Design the lid of a robot's connector box, which holds two circuit boards and gets hosed down.

Take the middle of the box's front edge as datum, with distances given backward and to either side.

- The box is 203 mm deep and reaches 290 mm to either side; its front corners are cut off.
- In front stands the robot's base. The nearest thing on it that rises above the rim is a boss, 13 mm ahead of the datum and 70 to 104 mm to one side; it ends 4 mm above the rim.
- Nine M5 threads in its rim: at 9 mm back, 0 and ±205; at 65 mm, ±278; at 194 mm, ±274 and ±100.
- A foam seal, 3 mm thick, lies on the rim. Steel rings 2 mm high round the screws limit its squeeze.
- Plug sockets and push buttons on the rear wall stand out up to 28 mm. They should be sheltered from falling water and knocks from above.
- Fitters open it for service. The motors' 400 V wires run inside; the box itself is earthed.
- 600 are needed a year.

A flat sheet does this job: the foam takes up small unevenness, and the rings fix how far it is squeezed. I laser-cut it from 4 mm 5052, which resists wet halls and needs no bending.

Thickness matters between screws, which stand up to 205 mm apart. The foam pushes up there, and bowing falls with the cube of thickness, so 2 mm sheet would bow eight times as much as this. The seal still wants a hose test.

The rear edge runs 39 mm past the wall, 11 mm beyond the longest socket, and so forms a small roof over sockets and buttons. At the sides it overhangs by 15 mm, so water drips clear of the joint. In front it runs 9 mm past the box, 4 mm short of the boss on the base. At the two cut front corners, though, it ends nearly flush with the wall: water runs over the joint there and only the foam keeps it out, so the hose test must aim there too. The corners are cut at an angle and rounded to 8 mm, since people pass close by. The nine holes are 5.5 mm. Their screws also earth the lid through the box, so any paint must be kept off under the heads, and a 400 V warning sign goes on top.

The part in CadQuery (millimetres):

```python
"""Box lid. The origin lies on the robot's waist axis, 385 mm ahead of the box's front edge; x runs forward, and z = 0 is the lid's underside."""

import cadquery as cq

LID_T = 4
LID_SIDE = [(-376, 225), (-416, 268), (-428, 305), (-580, 305), (-627, 262)]
LID_R = 8
LID_SCREWS = [(-394, 0)] + [(x, s * y) for x, y in ((-394, 205), (-450, 278), (-579, 274), (-579, 100)) for s in (-1, 1)]

lid = (
    cq.Workplane("XY")
    .polyline(LID_SIDE + [(x, -y) for x, y in LID_SIDE[::-1]])
    .close()
    .extrude(LID_T)
    .edges("|Z")
    .fillet(LID_R)
    .faces(">Z")
    .workplane(origin=(0, 0, 0))
    .pushPoints(LID_SCREWS)
    .hole(5.5)
)

result = lid
```
